A high-voltage coil is wound in four sections and then cast in resin. This part wraps the sections before casting and helps to hold them in when a short circuit drives them outward.

- Datum: the axis of the core limb inside the coil, at the coil's mid-height; y to the rear, z up.
- The sections' outside is an oblong of radius 209 mm about y = −45 and y = 70. They reach z = ±375.
- The mould's wall follows at radius 213, and further out at the front. Resin must cover the part.
- Six flat tap leads come out at the front at z = ±7 and ±193, all within x = ±34. Each is 3 mm thick.
- Two terminal leads, also 3 mm thick, come out at the front at z = ±383.
- Short circuit, 61 kA peak in 17 low-voltage turns 0.765 m high: 4π × 10⁻⁷ × (61,000 × 17 / 0.765)² / 2 = 1.2 MPa outward.
- Resin must soak through it under vacuum without voids; the coil works at 10 kV.
- Three coils in each of 300 transformers a year: 900.

The wrap has to carry hoop tension, insulate, and let resin through. Glass mesh wound straight on to the sections does all three, and the casting resin then bonds it to them.

It fills 2 of the 4 mm between sections and mould, so at least 2 mm of resin covers it. If the copper turns took no share, the tension would be 1.2 × 210 / 2 = 126 MPa in the straight sides. The push on these sides, 115 mm long, is carried across the coil's round ends, so in the middle of each end it would be 1.2 × (210 + 115 / 2) / 2 = 161 MPa. At the front the three slots leave 682 of the mesh's 760 mm there, which makes it 161 × 760 / 682 = 179 MPa. The turns do share it, but the straight sides also bend, so this needs a short-circuit test.

The height follows from the leads. At 760 mm the mesh reaches z = ±380, which is 5 mm past the sections and 1.5 mm short of the terminal leads. These pass its edges without a cut.

The tap leads need openings: three slots at the front, 100 wide and 26 high, at z = 0 and ±195. Between and beyond the slots the mesh runs round unbroken.

CAD program (FreeCAD, mm):

```python
"""Outer mesh. Wound over the sections; it takes their outward thrust in a short circuit. The outer mould is spigoted on the inner one's end plates, so the wall is even."""

import FreeCAD as App
import Part
from FreeCAD import Vector

FRONT_C = -45
REAR_C = 70
HV_R = 213
RESIN_T = 4
OUTER_MESH_T, MESH_H, MESH_WINDOW = 2, 760, (100, 26)  # glass mesh in both walls; the outer one is slit where the taps come out
PANEL_Y = -293
SECTION_H, SECTION_GAP, TAP_GAP = 170, 20, 30  # four sections in series
SECTION_OUT = HV_R - RESIN_T
TAPPED_Z = TAP_GAP / 2 + SECTION_H / 2  # the sections' middles
END_SECTION_Z = TAPPED_Z + SECTION_H + SECTION_GAP
CROSSOVER_Z = (TAPPED_Z + END_SECTION_Z) / 2


def oblong(r):
    outline = Part.Wire([
        Part.LineSegment(Vector(r, FRONT_C, 0), Vector(r, REAR_C, 0)).toShape(),
        Part.Arc(Vector(r, REAR_C, 0), Vector(0, REAR_C + r, 0), Vector(-r, REAR_C, 0)).toShape(),
        Part.LineSegment(Vector(-r, REAR_C, 0), Vector(-r, FRONT_C, 0)).toShape(),
        Part.Arc(Vector(-r, FRONT_C, 0), Vector(0, FRONT_C - r, 0), Vector(r, FRONT_C, 0)).toShape(),
    ])
    return Part.Face(outline)


def ring(inside, outside, height):
    coil = outside.extrude(Vector(0, 0, height)).cut(inside.extrude(Vector(0, 0, height)))
    return coil.translated(Vector(0, 0, -height / 2))


def window(z):
    length, width = MESH_WINDOW
    r = width / 2
    x = length / 2 - r
    outline = Part.Wire([
        Part.LineSegment(Vector(-x, 0, z - r), Vector(x, 0, z - r)).toShape(),
        Part.Arc(Vector(x, 0, z - r), Vector(x + r, 0, z), Vector(x, 0, z + r)).toShape(),
        Part.LineSegment(Vector(x, 0, z + r), Vector(-x, 0, z + r)).toShape(),
        Part.Arc(Vector(-x, 0, z + r), Vector(-x - r, 0, z), Vector(-x, 0, z - r)).toShape(),
    ])
    return Part.Face(outline).extrude(Vector(0, PANEL_Y, 0))


mesh = ring(oblong(SECTION_OUT), oblong(SECTION_OUT + OUTER_MESH_T), MESH_H)
for z in (-CROSSOVER_Z, 0, CROSSOVER_Z):
    mesh = mesh.cut(window(z))

result = mesh
Part.show(result)
```
